This is the outer half of the left pole's case in a two-pole 80 A, 400 V circuit breaker. The mechanism is laid into it and a cover closes it.

Datum: pole's middle x = 0, rail face y = 0 (rear positive), lower end z = 0. Millimetres.

- Outer face x = -13.5. The split is at x = 0, but runs through the terminals at x = -4 (z 9) and x = 4 (z 81).
- Profile: z 0 to 90, rear y 5.5, shoulders y -44, nose z 22.5 to 67.5 out to y -65.5, beside the handle to -70.5. Rail 35 mm wide, centred at z 45.
- Two pins, 2.5 × 22, centred on x = 0, at (y, z) (-62, 33) and (-47.5, 52).
- Rivets of 3 mm at (-39.5, 71), (-61.5, 63.5), (-54.5, 26), (-1.5, 22.5); flanges of 4.4 below the surface.
- M4 screw driven from the front, in the outer face at z 81.
- Terminals tightened to 3.5 N m.
- Arc inside; at least 6 mm of surface path from the arc chamber to the rail.
- 100,000 a year.

The case must face an arc, hold hot conductors in place and insulate them from the rail. Glass-filled polyester, BMC, does all three, and the volume pays for a compression mould.

Everything enters along x, so seats and ribs rise from the floor of a 2 mm side wall with 0.6° draft. Bosses carry the pin sockets, 2.6 mm wide with countersunk mouths that find the pins.

A plain butt seam behind the arc chamber would give a path of only the 2.6 mm wall. A lip therefore stands 5 mm into the cover, and the path becomes 1.2 + 5 + 1.4 = 7.6 mm. Two keys, 6.5 × 2 and 6 mm long, lead the cover on and take the terminals' torque.

The rivet flanges sit in counterbores 4.8 wide and 3 deep. An 8 mm channel takes the M4 screw's head and ends in a 4.4 mm slot. It fits because the upper terminal lies 4 mm to the other side.

The model, in build123d:

```python
"""Outer base."""

from collections import namedtuple
from functools import cache
from math import acos, atan2, degrees, radians, tan
from build123d import *

POLE, HEIGHT, SIDE_WALL, WALL, DRAFT, PLAY, FIT = 27, 90, 2, 1.5, 0.6, 0.2, 0.15
HALF, MID = POLE / 2, HEIGHT / 2
FLOOR = HALF - SIDE_WALL
BACK, SHOULDER, FRONT, NOSE = 5.5, -44, -65.5, 45  # DIN 43880 nose and shoulders
NOSE_LO, NOSE_HI = MID - NOSE / 2, MID + NOSE / 2
RAIL, LIP, LIP_ROOT, HOOK = 35.3, 1.3, 1.05, 1.7  # EN 60715 rail 35 x 7.5: recess, tapered slot, hook
RAIL_LO, RAIL_HI = MID - RAIL / 2, MID + RAIL / 2
RIVETS = [(-39.5, 71), (-61.5, 63.5), (-54.5, 26), (-1.5, 22.5)]
RIVET_D = 3
RIVET_HEAD = 4.4
RIVET_SINK = 3
LAP, LAP_GAP, REAR_WALL, SLEEVE_R, COLLAR_R = 5, 0.1, 2.6, 3, 4.3  # base and cover overlap
NOSE_LAP = [(-49.6, 30.5), (-48.1, 30.5), (-48.1, 25.3), (-42.5, 25.3), (-42.5, 23.4), (-42, 23.4), (-42, 21.5),
            (-40.5, 21.5), (-40.5, 20), (-42.2, 20), (-42.75, 21), (-42.75, 22.6), (-43.9, 23.75),
            (-47.8, 23.75), (-48.3, 24), (-49.6, 24)]  # a lip that follows yoke and bobbin
KEY, KEY_Y, ROOF = (6.5, 2), -1.65, 73.2
CHANNEL, CHEEK, CHEEK_R, CHEEK_Y, SEAM_Y = 8, 4.2, 10, -60.5, -49
VENT_Y, VENTS = 0.7, {1: (13, 1.3, 71.8, 73.1), -1: (9, 2, 19.4, 17.2)}  # width, gap, and the inlet
WINDOW_W, WINDOW_H, WINDOW_Z = 5, 3.4, 45.6
TERM_X, TERM_Z, TONGUE_Y, MOUTH, SCREW_WELL = 4, 36, -18.5, 13, 7.2
TERM_W, TONGUE_T, TONGUE_END = 10, 2, 3  # the terminal plates' tongues
CAGE_W = 15
CAGE_H = 12
CAGE_T = 2
CAGE_OPEN = 11
SHUTTER_T, SHUTTER_RIB, APRON = 0.8, 1, 3.8
SCREW_L = 17
HEAD_D = 9
HEAD_H = 3.8
SCREW_Y = TONGUE_Y - 1 - SCREW_L
AXLE, DRUM_R, DRUM_W, HOOD_R, OFF, SWING, LEVER_T = Vector(-62, 33), 7, 9.6, 8.1, 43, 90, 4
BAR_IN = 9.5
LEDGE = 29.5  # stops the handle at on, and carries the return spring's leg
RESET = 13  # room past off, in which the return spring takes up all play and draws the latch home
PIVOT = Vector(-47.5, 52)
PIN_D = 2.5
PIN_ROOM = 22.7
BOSS_X = 8.4
CRANK = 4.3
CRANK_ON = 68
LINK_D = 1.5
LINK_X = 8
EYE = Vector(-11.8, 0)
LATCH_PIN = Vector(-12.9, 4.3)
LATCH_PIN_L = 8
LATCH_HUB = 2.8
LATCH_X = 2.2
LATCH_PIN_X = LATCH_X + LATCH_HUB + PLAY - LATCH_PIN_L
ARM_T = 3
ARM_GUIDE, ARM_SIDE_PLAY = (-27, -25.2, 52, 56), 0.3
OPENING_SEAT = Vector(-36.5, 59)
COIL_Y = -37.5
COIL_Z = 28.2
COIL_R = 6.8
COIL_WIRE = 3.8
YOKE_LO = 24.5
YOKE_HI = 43.9
BOBBIN_Z = 21.5
YOKE_TILT = 4
TAIL_Y = COIL_Y + COIL_R + COIL_WIRE / 2
TIP = Vector(TAIL_Y + 4.7, 46)
ADJUSTER = Vector(-4.7, 67.7)
ADJUSTER_D = 2.5
ADJUSTER_L = 4
NUT_AF = 5
CROSSBAR_Z = (63.5, 72)
PLATE_LEDGE = 1.3
BARRIER_Y, BARRIER_Z, HORN_GAP = TONGUE_Y - 2.5, 62.8, 4.6
ARC_Y = -11.5
ARC_Z = 27
ARC_CHEEK = (17, 25, 1.4)
Strip = namedtuple("Strip", "path t r w x")
LOWER_PLATE = Strip([(TONGUE_Y, TONGUE_END), (TONGUE_Y, 20), (TAIL_Y + 1, 20), (TAIL_Y + 1, COIL_Z + 2)],
                    TONGUE_T, 2, TERM_W, -TERM_X)
FIXED_CONTACT = Strip([(TAIL_Y + 0.75, 38.3), (TAIL_Y + 0.75, 44.05), (TAIL_Y + 8.65, 44.05),
                       (TAIL_Y + 8.65, ARC_Z)], 1.5, 1.2, 11, 0)
YOKE = Strip([(-31, YOKE_LO + 0.75), (-47.25, YOKE_LO + 0.75 + 16.25 * tan(radians(YOKE_TILT))),
              (-47.25, 40.3), (-42.6, YOKE_HI - 0.75),
              (-33.2, YOKE_HI - 0.75)], 1.5, 0.8, 14, 0)  # its slanted corner keeps clear of the open arm
RUNNER = Strip([(-9.1, 69.5), (-9.1, 56.7), (-15, 55.5), (-15, 51), (-3.25, 45), (-3.25, ARC_Z + 2)], 0.8, 1, 18, 0)


def turned(point, angle):
    return Vector(point).rotate(Axis.Z, angle)


def polar(radius, angle):
    return turned((radius, 0), angle)


def heading(v):
    return degrees(atan2(v.Y, v.X))


def elbow(centre, radius, other, reach, hand=-1):
    """Angle of an arm about centre whose end lies at reach from the other point."""
    span = (other - centre).length
    return (heading(other - centre) + hand * degrees(acos((radius**2 + span**2 - reach**2) / (2 * radius * span)))) % 360


PIN_ON, PIN_OFF = (AXLE + polar(CRANK, a) for a in (CRANK_ON, CRANK_ON + SWING))
LINK_L = (PIVOT + EYE - PIN_ON).length
OPEN = elbow(PIVOT, EYE.length, PIN_OFF, LINK_L) - 180  # the carrier's turn from closed to open
EYE_OFF, LATCH_OFF = (PIVOT + turned(p, OPEN) for p in (EYE, LATCH_PIN))


def at(x):
    return Plane.YZ.offset(x)


def outline(*points, mode=Mode.ADD):
    face = Face(Wire.make_polygon([Vector(p) for p in points]))
    add(face if face.normal_at().Z > 0 else -face, mode=mode)


def patch(u0, u1, v0, v1, mode=Mode.ADD):
    outline((u0, v0), (u1, v0), (u1, v1), (u0, v1), mode=mode)


def discs(radius, *centres, mode=Mode.ADD):
    with Locations(*centres):
        Circle(radius, mode=mode)


def sector(inner, outer, start, end, centre=(0, 0)):
    a, b = (Edge.make_circle(r, Plane(origin=centre), start, end) for r in (inner, outer))
    add(Face(Wire([b, Edge.make_line(b @ 1, a @ 1), a, Edge.make_line(a @ 0, b @ 0)])))


def pull(amount, mode=Mode.ADD):
    """Extrudes the last sketch with the mould's draft."""
    plane = BuildPart._get_context().pending_face_planes[0]
    way = plane.z_dir * (1 if amount > 0 else -1)
    add([solid.draft([f for f in solid.faces() if abs(f.normal_at().dot(way)) < 0.01],
                     Plane(plane.origin, z_dir=way), DRAFT)
         for solid in extrude(amount=amount, dir=plane.z_dir, mode=Mode.PRIVATE).solids()], mode=mode)


def bore(diameter, *centres, span=(-POLE, POLE)):
    with BuildSketch(at(span[0])) as holes:
        discs(diameter / 2, *centres)
    extrude(holes.sketch, amount=span[1] - span[0], mode=Mode.SUBTRACT)


def strip_section(strip):
    with BuildSketch() as section:
        with BuildLine():
            FilletPolyline(*strip.path, radius=strip.r + strip.t / 2)
        trace(line_width=strip.t)
    return section.sketch


def base_side():
    """The room on the base's side of the seam, which steps over to run through each terminal."""
    with BuildPart() as room:
        Box(POLE, 3 * HEIGHT, 3 * HEIGHT, align=(Align.MAX, Align.CENTER, Align.CENTER))
        for end, mode in ((1, Mode.ADD), (-1, Mode.SUBTRACT)):
            with BuildSketch(at(0)):
                outline(*[(y, MID + end * z) for y, z in
                          ((SEAM_Y, 18), (-30, 18), (-30, 27), (30, 27), (30, 70), (SEAM_Y, 70))])
            pull(end * TERM_X, mode)
    return room.part


def laps(gap):
    """What stands from the base into the cover, to locate it and to lengthen the creepage paths"""
    with BuildPart() as lips:
        with BuildSketch(at(0)):  # between the arc chamber and the rail, and round the rivet below it
            patch(-REAR_WALL - 2 * gap, gap - REAR_WALL / 2 - LAP_GAP, RIVETS[3][1] + SLEEVE_R + 0.5 - gap, 65.5 + gap)
            sector(SLEEVE_R + LAP_GAP - gap, COLLAR_R + 2 * gap, 92 - 20 * gap, 215 + 20 * gap, RIVETS[3])
        pull(LAP + gap)
        with BuildSketch(at(TERM_X)):  # sleeve round the rivet beside the upper terminal
            discs(SLEEVE_R + gap, RIVETS[0])
        pull(LAP + gap)
        with BuildSketch(at(-FLOOR)):  # between the live yoke and the seam under the nose
            outline(*NOSE_LAP)
            if gap:
                offset(amount=gap, kind=Kind.INTERSECTION)
        pull(FLOOR + LAP + gap)
        for end in (-1, 1):  # these keys lead the cover onto the pins, and take the terminals' torque
            with BuildSketch(at(end * TERM_X)), Locations((KEY_Y, MID + end * TERM_Z)):
                SlotOverall(*(size + 2 * gap for size in KEY), rotation=90)
            pull(LAP + 1 + gap)
            if not gap:
                tip = end * TERM_X + LAP + 1
                chamfer(lips.edges().filter_by_position(Axis.X, tip - 0.01, tip + 0.01), 0.4)
    return lips.part


def shell_blank(side):
    """The outside of a base (side -1) or a cover (side 1)."""
    face, channel_z = side * HALF, MID - side * TERM_Z
    with BuildPart() as blank:
        with BuildSketch(at(-side * TERM_X)) as profile:
            outline((SHOULDER, 0), (BACK, 0), (BACK, RAIL_LO), (0, RAIL_LO), (0, RAIL_HI), (LIP_ROOT, RAIL_HI),
                    (LIP, RAIL_HI - HOOK), (3, RAIL_HI - HOOK), (BACK, RAIL_HI), (BACK, 65), (0.5, 65), (0.5, 70.5),
                    (BACK, 70.5), (BACK, HEIGHT), (SHOULDER, HEIGHT), (SHOULDER, NOSE_HI), (FRONT, NOSE_HI),
                    (FRONT, NOSE_LO), (SHOULDER, NOSE_LO))
            fillet([v for v in profile.vertices() if v.X < -1 or abs(v.Y - MID) > TERM_Z], 0.7)
            discs(HOOD_R, AXLE)
            outline((FRONT, 41.6), (FRONT - 1, 39.6), (FRONT, 39.6))  # blend that keeps the wall full
            discs(0.9, *[AXLE + polar(HOOD_R + 0.5, 180 + a) for a in (-30, 30)], mode=Mode.SUBTRACT)
            discs(0.5, (SEAM_Y, NOSE_LO - 0.25), (SEAM_Y, NOSE_HI + 0.25), mode=Mode.SUBTRACT)
        pull(side * (HALF + TERM_X))
        with BuildSketch(at(side * (HALF - CHEEK))):  # cheek beside the handle
            discs(CHEEK_R, (CHEEK_Y, AXLE.Y))
        pull(side * CHEEK)
        # Channel for an M4 fixing screw, its slotted foot, and the sealing notch at the other end
        for z, wide, deep, to in ((channel_z, CHANNEL, CHANNEL, BACK - 2.5), (channel_z, 4.4, 6.2, BACK),
                                  (HEIGHT - channel_z, 1.8, 2.4, SHOULDER + 2.5)):
            with BuildSketch(Plane.XZ.offset(-SHOULDER)):
                with BuildLine():
                    x, r = face - side * (deep - wide / 2), wide / 2
                    Polyline((x, z + r), (face, z + r + 0.1), (face, z - r - 0.1), (x, z - r))
                    ThreePointArc((x, z - r), (face - side * deep, z), (x, z + r))
                make_face()
            extrude(amount=to - SHOULDER, dir=(0, 1, 0), mode=Mode.SUBTRACT)
        if side < 0:  # notch from the top into the channel
            with BuildSketch(Plane.XY.offset(HEIGHT)) as notch:
                outline((face, -27.1), (face + 7.5, -27), (face + 7.5, -17), (face, -16.9))
                fillet(notch.vertices().group_by(Axis.X)[-1], 2.5)
            extrude(amount=channel_z - HEIGHT, mode=Mode.SUBTRACT)
        with BuildSketch(at(face)):  # notches for seals and add-on clips
            for end in (-1, 1):
                patch(FRONT - 6, FRONT - 2.3, AXLE.Y + end * 2.9, AXLE.Y + end * 5.3)
                patch(SHOULDER - 1, SHOULDER + 1.2, MID + end * 24.5, MID + end * 27.5)
        extrude(amount=-side * 1.4, mode=Mode.SUBTRACT)
    return blank.part


@cache
def make_shell(side):
    # The chamber with its ribs and seats
    seam, face = -side * TERM_X, side * HALF

    def pocket(floor):
        pull(floor - seam, Mode.SUBTRACT)

    def rib(top):
        pull(side * (top - FLOOR))

    with BuildPart() as shell:
        add(shell_blank(side))
        with BuildSketch(at(seam)):  # switch chamber
            y, nose = SHOULDER + WALL, FRONT + WALL
            outline((y, BOBBIN_Z - PLAY), (COIL_Y + 2, BOBBIN_Z - PLAY), (COIL_Y + 2, 16.8), (-REAR_WALL, 16.8),
                    (-REAR_WALL, 62.5), (-7.4, 62.5), (-7.4, ROOF), (-35, ROOF), (-35, 69.4),
                    (-43.4, NOSE_HI - WALL), (-58.4, NOSE_HI - WALL), (-58.4, 62.2), (-60.2, 60.4), (nose, 60.4),
                    (nose, 42), (-65, 39.5), (-66.2, 37), (nose, 28), (nose, 24), (-57.6, 24), (-57.6, 28),
                    (-56, LEDGE), (-51.4, LEDGE), (-51.4, 24.2), (-43.6, 24), (y, 22.6))
            discs(DRUM_R - 1, AXLE)
            discs(COLLAR_R, RIVETS[3], *RIVETS[:side > 0], mode=Mode.SUBTRACT)
        pocket(side * FLOOR)
        with BuildSketch(at(side * FLOOR)):  # frame round the arc chute's cheek
            patch(ARC_Y - 10.2, -1, ARC_Z - 1.7, ARC_Z + ARC_CHEEK[1] + 1.7)
            with Locations((ARC_Y, ARC_Z + ARC_CHEEK[1] / 2)):
                Rectangle(ARC_CHEEK[0] + PLAY, ARC_CHEEK[1] + PLAY, mode=Mode.SUBTRACT)
        rib(9.5)
        with BuildSketch(at(side * FLOOR)):  # bosses for the pins
            discs(2.6, AXLE, PIVOT)
        rib(BOSS_X)
        with BuildSketch(at(side * FLOOR)):  # seat of the yoke
            patch(-49.8, -44.8, 23.5, YOKE_HI - YOKE.t)
        rib(5.2)
        with BuildSketch(at(side * FLOOR)):  # ribs that carry the fixed contact and the runner
            patch(TIP.X - 1, TIP.X + 1, 28, 46.5)
            patch(TAIL_Y + 1, TAIL_Y + 8.5, 28, 30)
            patch(-17.6, -12.8, 52.3, 57.9)
            if side < 0:  # the carrier's stop
                discs(1.5, PIVOT + turned((12, 12.8), OPEN))
        rib(3.3)
        with BuildSketch(at(side * FLOOR)):  # barrier: an arm braid on the upper terminal plate would bypass the bimetal
            patch(BARRIER_Y, TONGUE_Y, BARRIER_Z, ROOF + PLAY)
        rib(HORN_GAP / 2)
        for top, reach in ((ROOF, side * FLOOR), (MID + TERM_Z, TERM_X + side * (TERM_W / 2 + 0.05))):
            with BuildSketch(at(seam)), Locations((TONGUE_Y, 0)):  # slots for that plate's crossbar and tongue
                patch(-TONGUE_T / 2 - PLAY, TONGUE_T / 2 + PLAY, BARRIER_Z - 1, top)
            pocket(reach)
        with BuildSketch(at(side * FLOOR)):  # ledge under the crossbar's end
            patch(BARRIER_Y, TONGUE_Y + TONGUE_T / 2, CROSSBAR_Z[0] - WALL, CROSSBAR_Z[0] - LAP_GAP)
        rib(FLOOR - PLATE_LEDGE)
        if side < 0:
            with BuildSketch(at(-FLOOR)):  # seat of the opening spring
                with Locations(OPENING_SEAT):
                    patch(-2, 2, -3.5, 3.5)
                    patch(-2, 0, -2.1, 2.1, mode=Mode.SUBTRACT)
            rib(6.7)
        else:
            with BuildSketch(at(FLOOR)):  # keeps the link in its holes
                patch(FRONT + 1, -55, 42, 44)
            rib(LINK_X + LINK_D / 2 + PLAY)
            with BuildSketch(at(FLOOR)):  # keeps the latch and its pin on the carrier
                patch(LATCH_OFF.X - 1.1, LATCH_OFF.X + 0.5, 50, 57.5)
            rib(LATCH_PIN_X + LATCH_PIN_L + 2 * PLAY)
            with BuildSketch(at(FLOOR)):  # guides the arm past the bimetal's edge
                patch(*ARM_GUIDE)
            rib(ARM_T / 2 + ARM_SIDE_PLAY)
        with BuildSketch(at(seam)):  # trap for the calibration nut
            patch(ADJUSTER.X - ADJUSTER_L, ADJUSTER.X + 0.08, ADJUSTER.Y - NUT_AF / 2 - FIT, ADJUSTER.Y + NUT_AF / 2 + FIT)
        pocket(side * 3)
        with Locations(on(0, (1, ADJUSTER.Y), -90)):
            Hole(ADJUSTER_D / 2 + PLAY, 6)
        for strip in (LOWER_PLATE, FIXED_CONTACT, YOKE, RUNNER):
            with BuildSketch(at(seam)):
                add(strip_section(strip))
                offset(amount=PLAY, kind=Kind.INTERSECTION)
            pocket(strip.x + side * (strip.w / 2 + 0.05))
        with BuildSketch(at(seam)):  # handle slot: its lower edge stops a lever that is forced past off
            discs(DRUM_R + 0.3, AXLE)
            with Locations(Location(AXLE, OFF + RESET), Location(AXLE, OFF - SWING - 2)):
                patch(-BAR_IN, 0, -LEVER_T / 2, LEVER_T / 2)
            patch(FRONT - 6, FRONT, NOSE_LO, AXLE.Y + 5.5)
        pocket(side * (DRUM_W / 2 + PLAY))
        with Locations(*[Plane((side * BOSS_X, p.X, p.Y), z_dir=(-side, 0, 0)) for p in (AXLE, PIVOT)]):
            CounterSinkHole(PIN_D / 2 + 0.05, PIN_D / 2 + 0.5, PIN_ROOM / 2 - BOSS_X, 90)
        for end in (-1, 1):
            x, z, top = end * TERM_X, MID + end * TERM_Z, MID + end * MID
            throat, edge = TONGUE_Y + 1 + CAGE_OPEN, z + end * CAGE_H / 2
            back, roof = throat + CAGE_T, edge + end * (SHUTTER_T + 0.35)
            with BuildSketch(at(seam)):  # room for the cage and its shutter
                patch(SCREW_Y - 0.5, back + 0.5, z - end * (CAGE_H / 2 + 0.25), roof)
                patch(back, back + SHUTTER_RIB + 0.5, edge - end * (SHUTTER_RIB + PLAY), roof)
                patch(back, back + APRON + 0.3, edge - end * PLAY, roof)
            pocket(x + side * (CAGE_W / 2 + 0.3))
            with BuildSketch(at(seam)), Locations((SCREW_Y - HEAD_H / 2, z)):  # room for the screw's head
                Rectangle(HEAD_H + 2 * PLAY, HEAD_D + 0.5)
            pocket(x + side * (HEAD_D / 2 + PLAY))
            with Locations(Plane((x, SHOULDER, z), z_dir=(0, -1, 0))):
                Hole(SCREW_WELL / 2, SCREW_Y - SHOULDER)
            with BuildSketch(Plane.XY.offset(top)):  # cable mouth
                with BuildLine():
                    y, r = TONGUE_Y + 1, MOUTH / 2
                    Polyline((x - r, y + 4), (x - r, throat), (x, throat + 0.1), (x + r, throat), (x + r, y + 4))
                    ThreePointArc((x + r, y + 4), (x, y), (x - r, y + 4))
                make_face()
            extrude(amount=3, dir=(0, 0, -end), mode=Mode.SUBTRACT)
            with BuildSketch(at(seam)):  # its rear wall leads the cable into the cage
                outline((throat - 1, top - end * 1.8), (y + MOUTH + 1, top + end * 0.3), (throat - 1, top + end * 0.3))
            pocket(x + side * MOUTH / 2)
            with BuildSketch(at(seam)):  # gas vent
                wide, gap, root, inlet = VENTS[end]
                patch(VENT_Y, VENT_Y + gap, root, top + end)
                patch(-8, VENT_Y + gap, root, inlet)
            pocket(x + side * wide / 2)
            with BuildSketch(at(seam)):  # label recess, deep above the nose as far as the seam
                patch(SHOULDER - 1, SHOULDER + (1 if end > 0 > side else 0.45), MID + end * 25, MID + end * 29)
            pocket(side * 9)
        if side < 0:
            with BuildSketch(at(0)):
                with Locations((FRONT, WINDOW_Z)):
                    add(window_section(0.1))
            pull(-WINDOW_W, Mode.SUBTRACT)
        add(base_side(), mode=Mode.INTERSECT if side < 0 else Mode.SUBTRACT)
        add(laps(LAP_GAP * (side > 0)), mode=Mode.ADD if side < 0 else Mode.SUBTRACT)
        with BuildSketch(at(seam - side * LAP)):
            discs(RIVET_D / 2 + 0.33, *RIVETS)
        pocket(face + side * LAP)
    return shell.part


def window_section(gap):
    """Ridged on both edges, to slide into the base's wall."""
    h = WINDOW_H / 2 + gap
    with BuildSketch() as section:
        edge = [(0.1 - 4 * gap, h), (0.4, h), (0.8, h + 0.4), (1.2, h), (WALL + 6 * gap, h)]
        outline(*edge, *[(y, -z) for y, z in reversed(edge)])
    return section.sketch


def on(x, point=(0, 0), angle=0):
    point = Vector(point)
    return Pos(x, point.X, point.Y) * Rot(angle, 0, 0)


side = -1
body = make_shell(side)
side = side

face = side * HALF
with BuildPart() as shell:
    add(body)
    bore(RIVET_HEAD + 0.4, *RIVETS, span=(face, face - side * RIVET_SINK))
    bore(3, (-1, 17), span=(face, face - side * 1.5))
    with BuildSketch(at(face)):  # scored knock-outs for add-on devices
        for length, wide, mode in ((8.5, 5, Mode.ADD), (6.3, 2.8, Mode.SUBTRACT)):
            with Locations((-60.5, 56), (-8.5, 29)):
                SlotOverall(length, wide, rotation=70, mode=mode)
        patch(-50, -37, 25, 31)
        patch(-43, -37, 17, 26)
        outline((-49, 26), (-42, 26), (-42, 18), (-38, 18), (-38, 30), (-49, 30), mode=Mode.SUBTRACT)
    extrude(amount=-side * 0.4, mode=Mode.SUBTRACT)

result = shell.part
```
